- Folding propeller blade for a cargo drone; turns clockwise, seen from above.
- Pivots on an 11.97 mm steel sleeve, 40 mm from the rotor's shaft, between two 24 mm plastic washers 18 mm apart. A wave spring presses the lower washer up with 120 N and can give by 0.5 mm.
- The next rotor's shaft is 1,130 mm away and has blades of the same reach.
- Two blades lift 320 N at 4,000 rpm, where each pulls outward with 6.9 kN. Hover is at 2,970 rpm.
- It is formed round a ready core of PA6-GF30, a third as thick as the blade. The core has an eye of 17 mm radius and reaches 355 mm from the pivot. Pips 3 mm thick hold it in the middle of the tool.
- The press can't make thick solid sections.
- Damp weather; 600 a year.

The blade is the second shot, moulded in the same nylon as its core so that the two fuse. The core fills the middle third, so the skin is about 6 mm thick even at the 18 mm root, and the press can make it.

The tip is 500 mm from the pivot, or 540 from the shaft. That leaves 50 mm to the next rotor's blades. Seen from above, the blade is widest, 85 mm, at 150 mm from the pivot (a chord of 89 mm) and narrows to 21 mm at the tip, which keeps the outward pull down. The pitch falls from 21 degrees near the root to 6 at the tip, because the tip meets the air faster.

The eye is 38 mm across with a 12.2 mm bore, free to turn on the sleeve. 6.9 kN on its net section of about 460 mm2 is 15 MPa on average; the peak at the bore is higher and needs a spin test. Both edges end in a land 0.8 mm thick, since a sharp edge wouldn't fill.

The part in CadQuery (millimetres):

```python
"""Left blade."""

from math import radians, sqrt, tan
import cadquery as cq

ROOT_R = 19
ROOT_T = 18
BLADE_SLEEVE_D = 12
BLADE_PLAY = 0.2
BLADE_LAND = 0.8
BLADE_PAD_D, SPAR_PAD_D, GATE_STUB = 6, 4, 0.12  # the gates are trimmed on these pads
SPAR_SHARE, SPAR_NOSE = 1 / 3, 0.04  # the spar's share of the blade's thickness; the share of the chord ahead of it
SPAR_EDGE, SPAR_RIM = 3.6, 2  # how thick the blade is where the spar ends; the skin round its eye
PIP_D, PIP_ROWS = 3, (2, 5, 8, 10)
BLADE_ROWS = [  # station, chord as seen from above, upright thickness, pitch angle, share of the thickness above the chord
    (6, 32, 15, 0, 0.5), (20, 35, 15, 0, 0.5), (38, 41, 14, 8, 0.55), (60, 55, 12, 17, 0.6), (85, 71, 10.2, 21, 0.7),
    (115, 82, 9, 20, 0.8), (150, 85, 8.2, 17, 0.85), (195, 77, 7.4, 14, 0.85), (245, 66, 6.6, 11.5, 0.8), (300, 56, 5.8, 9.5, 0.8),
    (355, 47, 4.8, 8, 0.75), (405, 38, 3.8, 7, 0.7), (455, 30, 2.8, 6.5, 0.7), (500, 21, 1.8, 6, 0.7)]
SPAR_ROWS = [row for row in BLADE_ROWS if row[2] > SPAR_EDGE + 1]


def drill(body, d, depth):
    return body.cut(cq.Workplane("XY").circle(d / 2).extrude(depth / 2, both=True))


def revolved(*points):
    """A turned piece from its half section, (diameter, z) round the outline."""
    return cq.Workplane("XZ").polyline([(d / 2, z) for d, z in points]).close().revolve(360, (0, 0), (0, 1))


def swell(t, thick):
    """What the section is thicker than its edges, at the share t of the chord behind the nose."""
    return 3.08 * sqrt(t) * (1 - t) ** 1.5 * (thick - BLADE_LAND)


def skin_point(row, t, side):
    """On the blade's upper face (side 1), its lower face (-1) or between them; the nose points to +y."""
    x, chord, thick, pitch, above = row
    y = chord * (0.5 - t)
    return cq.Vector(x, y, y * tan(radians(pitch)) + (above - 0.5) * swell(t, thick) + side * (BLADE_LAND + swell(t, thick)) / 2)


def skin_line(row, side, span=(0, 1)):
    steps = [span[0] + (span[1] - span[0]) * ((i / 8) ** 2 * 0.9 + i / 80) for i in range(9)]
    return cq.Edge.makeSpline([skin_point(row, t, side) for t in steps], parameters=list(range(len(steps))))


def aerofoil(row, share=1, span=(0, 1)):
    """The blade's section, or the middle share of it, with an upright land at both edges."""
    upper, lower = skin_line(row, share, span), skin_line(row, -share, span)
    return cq.Wire.assembleEdges([
        upper,
        cq.Edge.makeLine(upper.endPoint(), lower.endPoint()),
        lower,
        cq.Edge.makeLine(lower.startPoint(), upper.startPoint()),
    ])


def spar_span(row):
    """From just behind the nose to where the blade is thin enough for one shot."""
    return SPAR_NOSE, max(t / 100 for t in range(100) if BLADE_LAND + swell(t / 100, row[2]) > SPAR_EDGE)


def blade_eye(r, thick, pad):
    taper = 2 * r - thick / 30
    eye = revolved((0, -thick / 2), (taper, -thick / 2), (2 * r, -1), (2 * r, 1), (taper, thick / 2), (0, thick / 2))
    return eye.union(cq.Workplane("YZ", origin=(-r, 0, 0)).circle(pad / 2).extrude(1))


def blade_outside():
    """Drawn to turn anticlockwise, seen from above; the last step mirrors it into the left blade, which turns clockwise."""
    blade = cq.Workplane(obj=cq.Solid.makeLoft([aerofoil(row) for row in BLADE_ROWS]))
    blade = blade.union(blade_eye(ROOT_R, ROOT_T, BLADE_PAD_D))
    return drill(blade, BLADE_SLEEVE_D + BLADE_PLAY, ROOT_T)


def spar_blank():
    """With its pips at full length."""
    spar = cq.Workplane(obj=cq.Solid.makeLoft([aerofoil(row, SPAR_SHARE, spar_span(row)) for row in SPAR_ROWS]))
    spar = spar.union(blade_eye(ROOT_R - SPAR_RIM, SPAR_SHARE * ROOT_T, SPAR_PAD_D))
    for i in PIP_ROWS:
        middle = skin_point(BLADE_ROWS[i], 0.25, 0) - cq.Vector(PIP_D, 0, 0)
        spar = spar.union(cq.Workplane("XY", origin=middle.toTuple()).circle(PIP_D / 2).extrude(ROOT_T, both=True))
    return drill(spar, BLADE_SLEEVE_D + BLADE_PLAY, ROOT_T)


def gate_stub():
    """What trimming leaves on the spar."""
    return cq.Workplane("YZ", origin=(SPAR_RIM - ROOT_R, 0, 0)).circle((SPAR_PAD_D - 0.8) / 2).extrude(-GATE_STUB)


def make_right_blade():
    """Moulded all round its spar, with which it fuses; both bear on the sleeve. Solid, with its mass well forward, it is free of flutter up to 5,000 rpm when damp.
    At 4,000 rpm it pulls 6.9 kN, which is about half of what its eye bears."""
    return blade_outside().cut(spar_blank()).cut(gate_stub())


result = make_right_blade().mirror("XZ")
```
